The rotor of a toy quadcopter has to turn at a quarter of its motor's speed, up to 9,500 rpm, with up to 3.4 mN m. You design the large wheel. Datum: rotor axis, heights from the ground.

The pinion stands 6.855 mm away, from z = 23.5 to 26.6. It has 9 teeth of module 0.3, pressure angle 20°, profile shift +0.35. The housing is plastic and its centres may close slightly with damp and heat. The rotor shaft is 1.96 mm round up to z = 24.7 and above that a hexagon, 2.5 mm across flats; it is pushed in from above at any angle. Under the wheel a bush ends at z = 23.85, and the cup's floor is at 23.7. The cup's wall has a radius of 5.95 mm. The propeller's stem starts at z = 27.4. No grease, and the cup is open to dust. It should be light. Yearly: 400,000.

Running dry against a small pinion calls for acetal, which slides well and hardly swells. It is injection moulded, with the teeth all in one mould half.

A quarter of the speed with 9 teeth means 36. Unshifted, they fit the given centres: 0.3 x (22.5 + 0.35) = 6.855 mm. The tip diameter is 11.4 mm, which leaves 0.25 mm to the cup's wall. I take 0.09 mm of backlash off this wheel's teeth, as they are wider at the root than the pinion's, so the mesh stays free when the centres close. The roots are round. The face is 2.2 mm wide, within the pinion's length; the tooth force is only 3.4/5.4 = 0.63 N.

Between rim and hub a 1 mm web saves mass. The hub stands from z = 23.9 to 26.8. Its round bore centres on the journal, and above z = 24.7 a hexagonal socket takes the drive. The socket's mouth widens to 3.1 mm and turns the shaft's hexagon into line.

The part in CadQuery (millimetres):

```python
"""Main gear."""

import math
import cadquery as cq

PLAY = 0.1
ROOT_ROUND = 0.3  # in inside corners of mouldings
MODULE = 0.3
PRESSURE_ANGLE = 20
GEAR_TEETH = 36
ADDENDUM = 1
DEDENDUM = 1.35
TOOTH_ROUND = 0.45
BACKLASH = 0.09
GEAR_Z, GEAR_W, GEAR_WEB, GEAR_RIM_D, GEAR_HUB_D, GEAR_HUB_TOP, GEAR_FOOT_Z, GEAR_BORE = 24, 2.2, 1, 8, 4.5, 26.8, 23.9, 2
SOCKET_MOUTH_AF, SOCKET_MOUTH_H = 3.1, 0.6  # takes the shaft's hexagon at any angle and turns it into line
SHAFT_AF = 2.5
SHAFT_SHOULDER_Z = 24.7


def polar(radius, angle):
    return radius * math.cos(math.radians(angle)), radius * math.sin(math.radians(angle))


def level(z):
    return cq.Workplane("XY", origin=(0, 0, z))


def teeth(count, z, backlash=0):
    """An involute spur gear's outline with round roots, and a tooth on +x."""
    alpha = math.radians(PRESSURE_ANGLE)
    pitch_r = MODULE * count / 2
    base_r, tip_r, root_r = pitch_r * math.cos(alpha), pitch_r + MODULE * ADDENDUM, pitch_r - MODULE * DEDENDUM
    thickness = MODULE * math.pi / 2 - backlash

    def half_angle(radius):
        slope = math.acos(base_r / radius)
        return math.degrees(thickness / (2 * pitch_r) + math.tan(alpha) - alpha - math.tan(slope) + slope)

    round_r, step = root_r + MODULE * TOOTH_ROUND, 360 / count
    middle_r = (round_r + tip_r) / 2
    outline = level(z).moveTo(*polar(round_r, -half_angle(round_r)))
    for k in range(count):
        outline = (
            outline
            .threePointArc(polar(middle_r, k * step - half_angle(middle_r)), polar(tip_r, k * step - half_angle(tip_r)))
            .lineTo(*polar(tip_r, k * step + half_angle(tip_r)))
            .threePointArc(polar(middle_r, k * step + half_angle(middle_r)), polar(round_r, k * step + half_angle(round_r)))
            .threePointArc(polar(root_r, (k + 0.5) * step), polar(round_r, (k + 1) * step - half_angle(round_r)))
        )
    return outline.close()


def shaft_socket(mouth, floor):
    """The hexagon that takes the rotor shaft, with a tapered mouth."""
    corners = 1 / math.cos(math.radians(30))  # width over corners for a width of 1 across flats
    snug, throat = SHAFT_AF + PLAY / 2, mouth - SOCKET_MOUTH_H
    taper = (
        level(throat).polygon(6, snug * corners)
        .workplane(offset=SOCKET_MOUTH_H).polygon(6, SOCKET_MOUTH_AF * corners)
        .loft(ruled=True)
    )
    return level(floor).polygon(6, snug * corners).extrude(throat - floor).union(taper)


def make_main_gear():
    hub_h = GEAR_HUB_TOP - GEAR_FOOT_Z
    gear = (
        teeth(GEAR_TEETH, GEAR_Z, BACKLASH).extrude(GEAR_W)
        .cut(level(GEAR_Z).circle(GEAR_RIM_D / 2).extrude(GEAR_W - GEAR_WEB))
        .union(level(GEAR_FOOT_Z).circle(GEAR_HUB_D / 2).extrude(hub_h))
    )
    gear = (
        gear.edges("%CIRCLE")
        .filter(lambda edge: edge.IsClosed() and GEAR_Z + PLAY < edge.Center().z < GEAR_HUB_TOP - PLAY)
        .fillet(ROOT_ROUND)
    )
    gear = gear.cut(level(GEAR_FOOT_Z).circle(GEAR_BORE / 2).extrude(hub_h))
    # keyed by the shaft's hexagon, and shut in between its shoulder and the upper bush
    return gear.cut(shaft_socket(GEAR_HUB_TOP, SHAFT_SHOULDER_Z))


result = make_main_gear()
```
